An end shield closes the fan end of an 11 kW motor's iron frame and holds the rear bearing true to the stator, where the air gap is only 0.5 mm. Counted outward from the frame's rear face, it meets a 262 JS7 register 8 mm deep and four M10 threads on a 282 mm circle at 45 degrees; a sliding 6209 bearing (85 x 19) at 13 to 32 mm with a 5 mm wave washer behind it; two caps with 5 mm spigots, one each side, joined by three M6 bolts on a 100 mm circle; and a cowl of 308.8 mm bore with four M6 screws at 45 degrees, 9.5 mm out. The bearing brings up to 1.2 kN radially, dust and water jets must stay out, and grease is renewed through a 30 mm cowl hole on top, 36 mm out; 6,000 a year.

The shield has to centre a bearing, let it slide, and carry two caps and a cowl. I sand cast it in grey iron, which expands with the iron frame, so the register keeps its fit as the motor warms.

The 262 js6 spigot is 7 mm long. The 85 H7 bore runs straight through the 35 mm hub, so the ring can slide and both cap spigots centre in the same bore. The walls are 7 mm thick and dished outward, with low radial ribs on the end face.

The ears are turned to 308 mm and carry the cowl with 0.4 mm of play all round. They are 17 mm thick because the cowl screws enter their rims: 4.5 mm of iron remains behind each M6 thread. A 12 mm ear would cut into it.

Two thicker ribs hold the grease ducts, one on top and one low down. Both open beside the bearing, on its outer side, so fresh grease pushes the old out below.

The part in CadQuery (millimetres):

```python
"""Rear shield, built about the motor's axis z, with y up.

z counts from the seat of the motor's flange at the drive end: the frame's rear face lies at z = BACK, and outward is +z.
"""

import math
import cadquery as cq

DRAFT = 1.5
BACK = 346
FRAME_R = 137
REGISTER_R = 131
REGISTER_L = 7
LUG_SQUARE = 234
LUG_R = 154
BOLT_CIRCLE_R = 141
BEARING_R, BEARING_W = 42.5, 19  # 6209: outer radius, width
REAR_BEARING = 359
WAVE_H = 5
CAP_R = 50
CAP_SPIGOT_H = 5
SHIELD_R, SHIELD_WALL, SHIELD_RIM, HUB_R = 128, 7, 5, 59
REAR_EAR_T = 17
REAR_HUB = (REAR_BEARING - CAP_SPIGOT_H - 1, REAR_BEARING + BEARING_W + WAVE_H + CAP_SPIGOT_H)  # this bearing slides
REAR_FLOOR = 380
REAR_RIBS = 6
REAR_RIB_R = 84
REAR_RIB = (58, 6)
DUCT_ANGLES, DUCT_THREAD, DUCT_RIB_W, DUCT_RIB_H = (90, 300), 8, 17, 6.5
REAR_DUCT = (381, 85)  # height, length
COWL_SCREW_AT = 355.5
CLEARANCE = {5: 5.5, 6: 6.6, 10: 11}
TAP_DRILL = {5: 4.2, 6: 5, 8: 7, 10: 8.5, 12: 10.2, 16: 14, 32: 30.5}


def radial(r, angle, z):
    """A plane that faces away from the axis."""
    x, y = math.cos(math.radians(angle)), math.sin(math.radians(angle))
    return cq.Plane(origin=(r * x, r * y, z), xDir=(0, 0, 1), normal=(x, y, 0))


def outline(*corners):
    """A sketch from corners (u, v), or (u, v, radius) where they are rounded."""
    points = [c[:2] for c in corners]
    sketch = cq.Sketch().polygon(points + points[:1])
    for u, v, radius in [c for c in corners if len(c) == 3]:
        sketch = sketch.reset().vertices(cq.selectors.NearestToPointSelector((u, v, 0))).fillet(radius)
    return sketch.reset()


def revolved(*corners):
    """A solid of revolution about z from corners (r, z)."""
    return cq.Workplane("XZ").placeSketch(outline(*corners)).revolve(360, (0, 0, 0), (0, 1, 0))


def rear_shield_body():
    """The rear shield before it is drilled."""
    room, floor = SHIELD_R - SHIELD_WALL, REAR_FLOOR - SHIELD_WALL
    lugs = (
        cq.Workplane("XY", origin=(0, 0, BACK))
        .rect(LUG_SQUARE, LUG_SQUARE)
        .extrude(REAR_EAR_T, taper=DRAFT)
        .intersect(revolved((SHIELD_R - 3, BACK), (LUG_R, BACK), (LUG_R, BACK + REAR_EAR_T - 1), (LUG_R - 1, BACK + REAR_EAR_T), (SHIELD_R - 3, BACK + REAR_EAR_T)))
    )
    shell = revolved((BEARING_R + 1, REAR_HUB[0]), (HUB_R, REAR_HUB[0]), (HUB_R + 1, floor, 5), (room - 1, floor, 8), (room + 1.5, BACK - REGISTER_L),
                     (REGISTER_R - 1, BACK - REGISTER_L), (REGISTER_R, BACK - REGISTER_L + 1), (REGISTER_R, BACK), (FRAME_R, BACK),
                     (FRAME_R - 0.3, BACK + SHIELD_RIM), (SHIELD_R, BACK + SHIELD_RIM, 3), (SHIELD_R - 1, REAR_FLOOR, 14), (HUB_R + 0.5, REAR_FLOOR, 3), (HUB_R, REAR_HUB[1]),
                     (BEARING_R + 1, REAR_HUB[1]), (BEARING_R, REAR_HUB[1] - 1), (BEARING_R, REAR_HUB[0] + 1))
    ribs = (
        cq.Workplane("XY", origin=(0, 0, REAR_FLOOR - 1))
        .polarArray(REAR_RIB_R, 0, 360, REAR_RIBS)
        .slot2D(*REAR_RIB)
        .extrude(6.5, taper=3)
    )
    body = lugs.union(shell).union(ribs)
    duct_rib = (  # ribs for the grease ducts
        cq.Workplane("XY", origin=(HUB_R - 4, 0, BACK + 1))
        .rect(SHIELD_R - HUB_R + 4.4, DUCT_RIB_W, centered=(False, True))
        .extrude(REAR_DUCT[0] + DUCT_RIB_H - BACK - 1, taper=DRAFT)
        .cut(cq.Workplane("XY").circle(room + 2).extrude(floor + 1))
    )
    for angle in DUCT_ANGLES:
        body = body.union(duct_rib.rotate((0, 0, 0), (0, 0, 1), angle))
    return body


shield_bolts = (
    cq.Workplane("XY", origin=(0, 0, BACK))
    .polarArray(BOLT_CIRCLE_R, 45, 360, 4)
    .circle(CLEARANCE[10] / 2)
    .extrude(REAR_HUB[1] - BACK)
)
cap_bolts = (
    cq.Workplane("XY", origin=(0, 0, BACK))
    .polarArray(CAP_R, 30, 360, 3)
    .circle(CLEARANCE[6] / 2)
    .extrude(REAR_HUB[1] - BACK)
)
shield = rear_shield_body().cut(shield_bolts).cut(cap_bolts)

for angle in range(45, 360, 90):
    cowl_screw = cq.Workplane(radial(LUG_R, angle, COWL_SCREW_AT)).circle(6 / 2).extrude(BOLT_CIRCLE_R - LUG_R)
    shield = shield.cut(cowl_screw)

for angle in DUCT_ANGLES:
    mouth = radial(BEARING_R + REAR_DUCT[1] + 1, angle, REAR_DUCT[0])
    thread = cq.Workplane(mouth).circle(8 / 2).extrude(-(DUCT_THREAD + 1))
    core = cq.Workplane(mouth).circle(TAP_DRILL[8] / 2).extrude(-(REAR_DUCT[1] + 2))
    shield = shield.cut(thread).cut(core)

result = shield
```
